The front of a laboratory instrument's formed plastic cover has a shallow recess for the product's name. We need the piece that carries the lettering.

- The recess is 430 x 34 mm, with 3 mm corner radii and a flat floor 1.8 mm below the surface around it.
- Its outline comes from a hand-guided or routed cut and may stray by about a millimetre.
- The face must stay below the surrounding surface, so that a cloth does not catch its edge.
- It carries no load. It is wiped often and is read from standing height.
- Quantity: 250 a year, with lettering that may differ by dealer.

A name that changes by dealer suits a flat film better than anything moulded. I use polycarbonate 0.5 mm thick: it takes print, lies flat and bends without cracking when it is pressed into place. It is cut to outline from sheet, so a new version needs no tool, and it is held by adhesive over its whole back.

At 426 x 30 mm it leaves 2 mm all round, which swallows the recess's stray millimetre. The corners are 1 mm radius, concentric with the recess's 3 mm, so the gap stays 2 mm round the corner as well. With 0.5 mm in a 1.8 mm recess, the face lies 1.3 mm below the surface before adhesive, out of the way of a cloth.

The part in CadQuery (millimetres):

```python
"""Front strip."""

import cadquery as cq

STRIP_L = 426
STRIP_H = 30
STRIP_T = 0.5

result = (
    cq.Workplane("XY")
    .rect(STRIP_L, STRIP_H)
    .extrude(STRIP_T)
    .edges("|Z")
    .fillet(1)
)
```
